- Closes the outer end of a drone's arm.
- The arm there is drawn aluminium tube, 60 mm outside and 54 mm inside, cut square. Datum: the tube's end face, on its axis.
- Rain gets into the tube through wire openings further in. When parked, the arm hangs 40° down with this end lowest, and the water has to get out.
- No wires pass through the end, and nothing is mounted on it.
- It sees vibration, but no other load.
- It is fitted once and stays for life.
- 240 a year.

With no load and no need to open it, the cap can be glued in. It is turned from 6061, the same family of metal as the tube, so the two expand alike.

A spigot 10 mm long and 53.7 mm across enters the bore, with 0.3 mm across left for epoxy. Inside it is hollowed to 48 mm, which takes out metal that does nothing. The 6 mm rim matches the tube's 60 mm, so no edge stands out. A 42 mm boss rises another 6 mm in front.

A 5 mm drain hole goes through 16 mm off centre. Fitted with the hole at the bottom, the cap lets most of the water out when the arm hangs down. Turning suits a round part at 240 a year, with one drilling step afterwards.

The part in CadQuery (millimetres):

```python
"""Tip cap. Its hole drains the lowered arm."""

import cadquery as cq

TIP_TUBE = (60, 3)
CAP_SPIGOT, CAP_STEP, CAP_BOSS_D, CAP_HOLLOW, CAP_DRAIN = 10, 6, 42, (48, 2), (16, 5)
BOND_GAP = 0.3  # across, for epoxy in and on drawn tube

CAP_D = TIP_TUBE[0] - 2 * TIP_TUBE[1] - BOND_GAP

r = TIP_TUBE[0] / 2
cap = (
    cq.Workplane("XZ")
    .polyline([
        (0, CAP_HOLLOW[1]),
        (CAP_HOLLOW[0] / 2, CAP_HOLLOW[1]),
        (CAP_HOLLOW[0] / 2, -CAP_SPIGOT),
        (CAP_D / 2 - 1, -CAP_SPIGOT),
        (CAP_D / 2, 1 - CAP_SPIGOT),
        (CAP_D / 2, 0),
        (r, 0),
        (r, CAP_STEP - 1),
        (r - 1, CAP_STEP),
        (CAP_BOSS_D / 2, CAP_STEP),
        (CAP_BOSS_D / 2, 2 * CAP_STEP - 2),
        (CAP_BOSS_D / 2 - 2, 2 * CAP_STEP),
        (0, 2 * CAP_STEP),
    ])
    .close()
    .revolve(360, (0, 0, 0), (0, 1, 0))
    .faces(">Z")
    .workplane(origin=(CAP_DRAIN[0], 0, 2 * CAP_STEP))
    .hole(CAP_DRAIN[1])
)

result = cap
```
